Each removable wing of our drone has a 10 mm aluminium dowel that takes the wing's twist. Please design what receives it in the centre wing.

Datum: the dowel's axis at the joint face. The dowel reaches 30 mm in, and its last 8 mm taper to 6. A 6 mm plywood rib lies directly behind the joint face, with a 13.2 mm hole on the axis. A 12 mm carbon tube on the same axis begins 34 mm in and ties the two sides together. An M4 hand screw comes up from below, 15 mm in, and threads into the dowel. Under its 16 mm head it has a collar, 8 mm wide and 6 mm long. The wing's underside is about 11.5 mm below the axis there, with a 10 mm hole in its thin skin, which must not carry the screw's head.

Load: about 650 N across the axis, either way, at full pitch control in hover. The wing is fitted in the field, often slightly askew. 200 a year, the same piece left and right.

It has to join four things: rib, dowel, tube and screw. Printed in PA12 it is one piece without tooling, and it is symmetric, so it serves both sides.

A 13 mm spigot fills the rib's hole, and the 16 mm body behind it seats on the rib's inner face. The bore is 10.4 mm, and its mouth opens to 11.2 to catch the dowel's tapered tip. Over the dowel's 22 mm of full diameter, 650 N is a mean pressure of 650 / (10 × 22) = 3.0 MPa, low for this plastic.

The last 12.5 mm is bored to 12.2 for the carbon tube, which leaves a 1.9 mm wall, and the socket ends 46 mm in. A 9 mm boss runs down to 11.5 mm below the axis, through the hole in the skin. The screw's 8 mm collar then bears on the boss, within the skin's 10 mm hole, and holds the wider head about 6 mm off the skin. Its 5 mm hole leaves the M4 screw free to find the thread in the dowel.

The model, in OpenSCAD:

```openscad
// Dowel socket. Takes the wing's dowel and the end of the dowel tube; its boss guides the lock screw. z points inboard from the seam, y up.

$fn = 96;

SLIP = 0.2;  // play of tubes and tenons in cut holes
THICK_PLY = 6;
CLEAR_4 = 4.5;  // clearance hole
DOWEL_D = 10;
DOWEL_LOCK = 15;
DOWEL_TUBE_D = 12;
DOWEL_TUBE_IN = 34;
DOWEL_SOCKET = [16, 46];  // diameter, length
DOWEL_SPIGOT = 13;
LOCK_BOSS = [9, 11.5];  // diameter, reach from the axis
eps = 0.01;

bore = DOWEL_D / 2 + 0.2;
r = DOWEL_SOCKET[0] / 2;
tube_r = (DOWEL_TUBE_D + SLIP) / 2;

module body() {
    rotate_extrude()
        polygon([
            [0, 0],
            [DOWEL_SPIGOT / 2, 0],
            [DOWEL_SPIGOT / 2, THICK_PLY],
            [r, THICK_PLY],
            [r, DOWEL_SOCKET[1]],
            [0, DOWEL_SOCKET[1]]
        ]);
}

// dowel bore with a lead-in at the seam and a seat for the tube
module bores() {
    rotate_extrude()
        polygon([
            [0, -eps],
            [bore + 0.4 + eps / 2, -eps],
            [bore, 0.8],
            [bore, DOWEL_TUBE_IN - 0.5],
            [tube_r, DOWEL_TUBE_IN - 0.5],
            [tube_r, DOWEL_SOCKET[1] + eps],
            [0, DOWEL_SOCKET[1] + eps]
        ]);
}

difference() {
    union() {
        body();
        translate([0, 0, DOWEL_LOCK])
            rotate([90, 0, 0])
                cylinder(d = LOCK_BOSS[0], h = LOCK_BOSS[1]);
    }
    translate([0, 0, DOWEL_LOCK])
        rotate([90, 0, 0])
            cylinder(r = CLEAR_4 / 2 + 0.25, h = LOCK_BOSS[1] + eps);
    bores();
}
```
